The base holds a welding robot to the floor, amid spatter and dust; 400 are needed a year. Heights are from the floor, other sizes from the upright first axis, x forward. Four M16 anchors sit on a 310 mm square. At height 186 the waist reducer's fixed output, 124 mm across, is held by twelve M10 screws from below on a 96 mm circle, and its grease must drain. Its turning case starts at 192. The overturning moment peaks at 1.5 kN·m. A turning lug, 26 mm wide and 147 to 177 mm out at heights 194 to 230, must meet 15 mm thick buffers at 166° either way; from height 223 its root is 56 mm wide. A 30 mm cable bundle coils round the axis within 130 mm and leaves rearwards into a box on four M5 posts at x −165, y ±83, heights 68 and 142. Side covers screw to flats at y ±100, x −112, heights 61 and 164. The foot also takes a cable stay on two M5 screws at x −101, y 35 and x −89, y 49, a plate on two M4 at x 148, y ±15, and two M8 locating holes at x −156 and −116, y −130; an M4 earth screw goes into the block's back at y 84, height 107.

One ductile iron sand casting joins foot, column, rear block and stop. At this number it needs only patterns, and it is milled where neighbours seat.

The column is hollow, so the M10 heads go in from below against a 24 mm top plate. At its top, 137 mm outside and 118 inside, 1.5 kN·m gives 13 MPa. The grease drains sideways through that plate, between two screws.

When the arm pulls over a corner, one anchor takes 1,500 / (√2 × 0.31) = 3.4 kN. Over 147 mm to the column, and counting only 200 mm of the 19 mm plate's width, that is 42 MPa. The foot stands on four corner pads, 3 mm high, so a hump in the floor's middle cannot rock it.

Between the column, 72 mm in radius, and the rear block's hollow, 130.5 mm, the bundle has 58 mm. It leaves by a window 152 by 124 mm. The horn behind stops at 219 mm, and its two faces are set square to the lug's path, leaning only by the casting draft.

The model, in build123d:

```python
"""Base."""

import math
from collections import namedtuple
from functools import cache
from build123d import *

X, Y, Z = Vector(1, 0, 0), Vector(0, 1, 0), Vector(0, 0, 1)
SIDES = (-1, 1)
PITCH = {3: 0.5, 4: 0.7, 5: 0.8, 6: 1, 8: 1.25, 10: 1.5, 12: 1.75, 16: 2}  # ISO 261
CLEARANCE = {3: 3.4, 4: 4.5, 5: 5.5, 6: 6.6, 8: 9, 10: 11, 12: 13.5, 16: 18}
DRAFT = 1.2
LEAD_IN = 0.5
SEAL_LEAD = (0.9, 2.5)  # 20 degrees, where an O-ring or a lip seal is pushed past an edge: rise and length
GLAND = {1: (0.8, 1.3), 1.5: (1.2, 2), 3: (2.5, 4)}  # depth and width of an O-ring's groove, by its cord: 17 to 20% squeeze
DRILL_POINT = 140
Holes = namedtuple("Holes", "kind out at d depth through sink pitch", defaults=(None, None))  # at: the mouths; sink: a counterbore's diameter and depth
Seat = namedtuple("Seat", "at out steps sealed", defaults=(0,))  # steps: diameter and depth, from the mouth inward; sealed: how many of them take a seal
Pocket = namedtuple("Pocket", "floor length width radius height")
Groove = namedtuple("Groove", "at out bore cord")  # for an O-ring in a face


def plane(at, out, along=None):
    return Plane(at, along or (Y if abs(out.X) > 0.9 else X), out)


def polar(radius, angle, centre=(0, 0)):
    return centre[0] + radius * math.cos(math.radians(angle)), centre[1] + radius * math.sin(math.radians(angle))


def ring(at, out, circle, count, start=0):
    return [plane(at, out).from_local_coords(polar(circle / 2, start + 360 * k / count)) for k in range(count)]


def tapped(out, at, size, depth, through=False, pitch=None):
    return Holes("tap", out, [Vector(p) for p in at], size, depth, through, None, pitch or PITCH[size])


def clear(out, at, size, depth, sink=None):
    return Holes("drill", out, [Vector(p) for p in at], CLEARANCE[size], depth, True, sink)


def drilled(out, at, d, depth):
    return Holes("drill", out, [Vector(p) for p in at], d, depth, True)


RANGE = {"J1": (-165, 165), "J2": (-90, 155), "J3": (-200, 70), "J4": (-170, 170), "J5": (-120, 120), "J6": (-360, 360)}
Cycloid = namedtuple("Cycloid", "flange spigot body circle count screw output output_circle output_count output_screw grams torque")
CYCLOID = {
    "J1": Cycloid(190, 160, 158, 175, 16, 8, 124, 96, 12, 10, (4900, 5000, 240), 520),
    "J2": Cycloid(212, 170, 176, 194, 36, 6, 136, 114, 18, 8, (5900, 6300, 240), 500),
    "J3": Cycloid(160, 124, 130, 146, 24, 5, 104, 88, 18, 6, (2600, 2700, 200), 170),
}
OUTPUT_FACE = 46
OUTPUT_PILOT = 4
OUTPUT_O_RING = (50, 3)
PLUG_SIZE, PLUG_PITCH = 8, 1  # DIN 908 M8x1


def output_groove(seat):
    """Inside the bolt circle, so that no screw hole passes the seal by."""
    return Groove(seat.at - seat.out * OUTPUT_PILOT, seat.out, *OUTPUT_O_RING)


def grease_port(out, depth, *at, sink=None):
    """A plug's thread, and the passage behind it."""
    return [tapped(out, at, PLUG_SIZE, 10 + (sink[1] if sink else 0), pitch=PLUG_PITCH)._replace(sink=sink), drilled(out, at, PLUG_SIZE - PLUG_PITCH, depth)]


OVERRUN = 1
WAIST_BUFFER = (25, 15)
J1_STOP_RADIUS = 155
J1_STOP_Z = 206
STOP_LUG_HALF = 13
STAY_TIE = 29
STAY_HOLES = [(-9, 12), (9, 12)]


def stay_round_waist(radius, angle, z, out):
    along = Vector(polar(1, angle)).cross(out)
    return plane(Vector(*polar(radius, angle), z) - along * STAY_TIE, out, along)


def stay_threads(stay, depth, through=False):
    return tapped(stay.z_dir, [stay.from_local_coords(p) for p in STAY_HOLES], 5, depth, through)


J1_SEAT_Z = 232
FOOT_HALF, FOOT_HEIGHT, FOOT_CORNER, FOOT_WAIST, SCOOP_MOUTH, SCOOP_FLOOR, ANCHOR_HALF = 183, 22, 28, 143, 124, 72, 155
FOOT_FRONT, BASE_PLATE_X, SOLE_RELIEF = 160, 148, 3  # the foot stands on its four corners
DATUM_PLATE_SCREWS = 30
COLUMN_RADIUS, COLUMN_BORE, COLUMN_PLATE, J1_OUTPUT_TURN = 72, 63, 24, 15  # the drain runs out between two of the output's screws
COLUMN_TOP = J1_SEAT_Z - OUTPUT_FACE + OUTPUT_PILOT
COLUMN_CEILING = COLUMN_TOP - OUTPUT_PILOT - COLUMN_PLATE
BLOCK_BACK, BLOCK_FRONT, BLOCK_HALF, BLOCK_TOP, BLOCK_WINDOW = -165, -97, 100, COLUMN_TOP, (76, 42, 166)
LOOP_ROOM = (130.5, 135)  # radius at the foot and at the top
HORN_ROOT, HORN_TOP = -138, 219
DRUM_TOP = 236
DRUM_TAB_SCREWS = [(-112, 61), (-112, 164)]
BOX_POSTS = [(side * 83, z) for side in SIDES for z in (68, 142)]
POWER_SOCKET = (50, 107)
BASE_STAY = stay_round_waist(88, 140, FOOT_HEIGHT, Z)
BASE_SEAT = Seat(Vector(0, 0, COLUMN_TOP), Z, [(CYCLOID["J1"].output, OUTPUT_PILOT)])
BASE_LANDS = [Pocket(plane((-108, side * BLOCK_HALF, 122), Y * side), 30, 170, 8.5, 8) for side in SIDES]


def horn_face(side):
    """Where a buffer sits on the horn: square to the way that the lug comes, and leaning by the draft."""
    radial = Vector(polar(1, side * (RANGE["J1"][1] + OVERRUN)))
    out = radial.cross(Z) * side
    return plane(radial * J1_STOP_RADIUS - out * (STOP_LUG_HALF + WAIST_BUFFER[1]) + Z * J1_STOP_Z, out + Z * math.tan(math.radians(DRAFT)), radial)


HORN_THREADS = [tapped(face.z_dir, [face.origin], 4, 6.5) for face in map(horn_face, SIDES)]
BASE_HOLES = {
    "anchor": clear(Z, [(a * ANCHOR_HALF, b * ANCHOR_HALF, FOOT_HEIGHT) for a in SIDES for b in SIDES], 16, FOOT_HEIGHT),
    "locating": tapped(-Z, [(x, -130, 0) for x in (-156, -116)], 8, FOOT_HEIGHT + 10, True),
    "output": clear(-Z, ring((0, 0, COLUMN_CEILING), -Z, CYCLOID["J1"].output_circle, 12, J1_OUTPUT_TURN), 10, COLUMN_PLATE, (18, 2)),
    "sump": drilled(Z, [(0, 0, COLUMN_TOP - OUTPUT_PILOT)], 16, 15)._replace(through=False),
    **dict(zip(("drain plug", "drain"), grease_port(-Y, 64, (0, -70, COLUMN_CEILING + COLUMN_PLATE / 2), sink=(14, 3)))),
    "stay": tapped(-Z, [(p.X, p.Y, 0) for p in stay_threads(BASE_STAY, 0).at], 5, FOOT_HEIGHT, True),
    "plate": tapped(-Z, [(BASE_PLATE_X, side * DATUM_PLATE_SCREWS / 2, 0) for side in SIDES], 4, FOOT_HEIGHT, True)._replace(sink=(6, 12)),
    "box": tapped(-X, [(BLOCK_BACK, y, z) for y, z in BOX_POSTS], 5, 11),
    "earth": tapped(-X, [(BLOCK_BACK, 84, POWER_SOCKET[1])], 4, 9),
    "near cover": tapped(-Y, [(x, -BLOCK_HALF, z) for x, z in DRUM_TAB_SCREWS], 5, 11),
    "far cover": tapped(Y, [(x, BLOCK_HALF, z) for x, z in DRUM_TAB_SCREWS], 5, 11),
}


def outline(points, radius=0):
    """A closed outline; a third number rounds that corner, radius all the others."""
    with BuildSketch() as sketch:
        corners = [p[:2] for p in points]
        turn = sum(a[0] * b[1] - a[1] * b[0] for a, b in zip(corners, corners[1:] + corners[:1]))
        Polygon(*(corners if turn > 0 else corners[::-1]), align=None)
        for p in points:
            if size := p[2] if len(p) > 2 else radius:
                fillet(sketch.vertices().sort_by_distance((*p[:2], 0))[0], size)
    return sketch.sketch


def oblong(u0, u1, v0, v1, radius=0):
    return outline([(u0, v0), (u1, v0), (u1, v1), (u0, v1)], radius)


def sector(centre, inner, outer, start, end, radius=0):
    with BuildSketch() as sketch:
        with BuildLine():
            rim = ThreePointArc(*(polar(outer, a, centre) for a in (start, (start + end) / 2, end)))
            root = ThreePointArc(*(polar(inner, a, centre) for a in (end, (start + end) / 2, start)))
            Line(rim @ 1, root @ 0)
            Line(root @ 1, rim @ 0)
        make_face()
        if radius:
            fillet(sketch.vertices(), radius)
    return sketch.sketch


def prism(sketch, start, end, on=Plane.XY):
    with BuildPart() as part:
        extrude(on.offset(start) * sketch, end - start, dir=on.z_dir)
    return part.part


def drafted(sketch, up, down=0, on=Plane.XY, rounds=(0, 0)):
    """A cast body that narrows both ways from its parting plane, with rounded rims."""
    with BuildPart() as part:
        for way, height, radius in zip((1, -1), (up, down), rounds):
            if height:
                half = Solid.extrude((on * sketch).face(), on.z_dir * way * height)
                walls = [face for face in half.faces() if abs(face.normal_at().dot(on.z_dir)) < 0.5]
                half = half.draft(walls, Plane(on.origin, on.x_dir, on.z_dir * way), DRAFT)
                add(half.fillet(radius, half.faces().sort_by(Axis(on.origin, on.z_dir * way))[-1].edges()) if radius else half)
    return part.part


def turned(profile, on=Plane.XY):
    """A profile of radius and height, revolved about the plane's normal."""
    with BuildPart() as part:
        revolve(Plane.XZ * outline(profile), Axis.Z)
    return on * part.part


def rod(steps, on=Plane.XY, start=0, bore=0):
    """Diameters in a row, each up to its height."""
    heights = [start, *(z for _, z in steps)]
    return turned([(bore / 2, start), *((d / 2, z) for (d, _), span in zip(steps, zip(heights, heights[1:])) for z in span), (bore / 2, heights[-1])], on)


def cut(*solids):
    for solid in solids:
        add(solid, mode=Mode.SUBTRACT)


def pilot_depth(holes):
    """How deep the drill goes at its full diameter."""
    return holes.depth + (0 if holes.through else 2.5 * holes.pitch if holes.kind == "tap" else 1)


def pilot_size(holes):
    return round(holes.d - {"tap": holes.pitch, "ream": 0.2, "drill": 0}[holes.kind] + 0.01, 1)


def drill(*patterns):
    for holes in patterns:
        profile = [(0, 0), (holes.d / 2, 0)]
        if holes.sink:
            profile[1:] = [(holes.sink[0] / 2, 0), (holes.sink[0] / 2, -holes.sink[1]), (holes.d / 2, -holes.sink[1])]
        profile.append((holes.d / 2, -holes.depth))
        pilot, deep = pilot_size(holes) / 2, pilot_depth(holes)
        profile += [(0, -deep)] if holes.through else [(pilot, -holes.depth), (pilot, -deep), (0, -deep - pilot / math.tan(math.radians(DRILL_POINT / 2)))]
        tool = turned(profile)
        with Locations(*(plane(p, holes.out).location for p in holes.at)):
            add(tool, mode=Mode.SUBTRACT)


def bore(*seats):
    for seat in seats:
        depths = [0, *(depth for _, depth in seat.steps)]
        leads, wall = [SEAL_LEAD] * seat.sealed or [(LEAD_IN, LEAD_IN)], []
        for k, ((d, floor), top) in enumerate(zip(seat.steps, depths)):
            wall += [(d / 2 + leads[k][0], -top), (d / 2, -top - leads[k][1])] if k < len(leads) else [(d / 2, -top)]
            wall.append((d / 2, -floor))
        cut(turned([(0, 0), *wall, (0, -depths[-1])], plane(seat.at, seat.out)))


def groove(*grooves):
    for at, out, size, cord in grooves:
        depth, width = GLAND[cord]
        cut(rod([(size + cord + width, 0)], plane(at, out), -depth, size + cord - width))


def recess(*pockets):
    cut(*(prism(oblong(-p.length / 2, p.length / 2, -p.width / 2, p.width / 2, p.radius), 0, p.height, p.floor) for p in pockets))


@cache
def foot_outline():
    points = []
    for quarter, waist in enumerate((FOOT_FRONT, FOOT_WAIST, -BLOCK_BACK + 8, FOOT_WAIST)):
        side = [(FOOT_HALF, -SCOOP_MOUTH, 28), (waist, -SCOOP_FLOOR, 60), (waist, SCOOP_FLOOR, 60), (FOOT_HALF, SCOOP_MOUTH, 28), (FOOT_HALF, FOOT_HALF, FOOT_CORNER)]
        points += [(*tuple(Vector(x, y).rotate(Axis.Z, 90 * quarter))[:2], radius) for x, y, radius in side]
    return outline(points)


SOLE = Plane.XY.offset(SOLE_RELIEF)


def foot_pads(height):
    corners = (oblong(a * SCOOP_MOUTH, a * (FOOT_HALF + 1), b * SCOOP_MOUTH, b * (FOOT_HALF + 1)) for a in SIDES for b in SIDES)
    return [drafted(foot_outline() & corner, 0, height, SOLE) for corner in corners]


def stop_horn():
    with BuildPart() as horn:
        add(drafted(oblong(BLOCK_BACK, HORN_ROOT, -20, 20), HORN_TOP - BLOCK_TOP, on=Plane.XY.offset(BLOCK_TOP)))
        for side in SIDES:
            split(bisect_by=horn_face(side), keep=Keep.BOTTOM)
    return horn.part


@cache
def base_skin():
    on_foot = Plane.XY.offset(FOOT_HEIGHT)
    with BuildPart() as base:
        add(drafted(foot_outline(), FOOT_HEIGHT - SOLE_RELIEF, on=SOLE, rounds=(2, 0)))
        add(foot_pads(SOLE_RELIEF))
        # Rear block, with a wall on it that closes the gap between the side covers at the rear
        add(drafted(oblong(BLOCK_BACK - 5, BLOCK_FRONT, -BLOCK_HALF - 5, BLOCK_HALF + 5), BLOCK_TOP - FOOT_HEIGHT, on=on_foot))
        add(drafted(sector((0, 0), 128, 142.5, 139, 221), DRUM_TOP - BLOCK_TOP, on=Plane.XY.offset(BLOCK_TOP)))
        add(stop_horn())
        cut(turned([(0, FOOT_HEIGHT), (LOOP_ROOM[0], FOOT_HEIGHT, 4), (LOOP_ROOM[1], DRUM_TOP + 1), (0, DRUM_TOP + 1)]))
        # Locating pad, blended into the block
        add(drafted(oblong(BLOCK_BACK, -106, -138, -102, 4), 10, on=on_foot))
        with BuildSketch(Plane.YZ.offset(BLOCK_BACK)):
            add(outline([(-100, FOOT_HEIGHT), (-100, 56), (-104, 56), (-104.6, FOOT_HEIGHT + 9.5, 18), (-124, FOOT_HEIGHT + 9.5), (-124, FOOT_HEIGHT)]))
        extrude(amount=41)
        # Column
        add(turned([(0, FOOT_HEIGHT - 1), (COLUMN_RADIUS + 9, FOOT_HEIGHT - 1), (COLUMN_RADIUS, FOOT_HEIGHT, 7), (COLUMN_RADIUS - 3.5, COLUMN_TOP), (0, COLUMN_TOP)]))
    return base.part


def column_room():
    return turned([(0, SOLE_RELIEF), (COLUMN_BORE, SOLE_RELIEF), (COLUMN_BORE - 4, COLUMN_CEILING, 2), (0, COLUMN_CEILING)])


def base_window():
    half, sill, lintel = BLOCK_WINDOW
    return prism(oblong(-half, half, sill, lintel, 10), BLOCK_BACK - 10, -100, Plane.YZ)


with BuildPart() as base:
    add(base_skin())
    cut(column_room(), base_window(), prism(oblong(BLOCK_BACK - 10, BLOCK_BACK, -BLOCK_HALF - 6, BLOCK_HALF + 6), FOOT_HEIGHT, BLOCK_TOP))
    bore(BASE_SEAT)
    groove(output_groove(BASE_SEAT))
    recess(*BASE_LANDS)
    drill(*BASE_HOLES.values(), *HORN_THREADS)

result = base.part
```
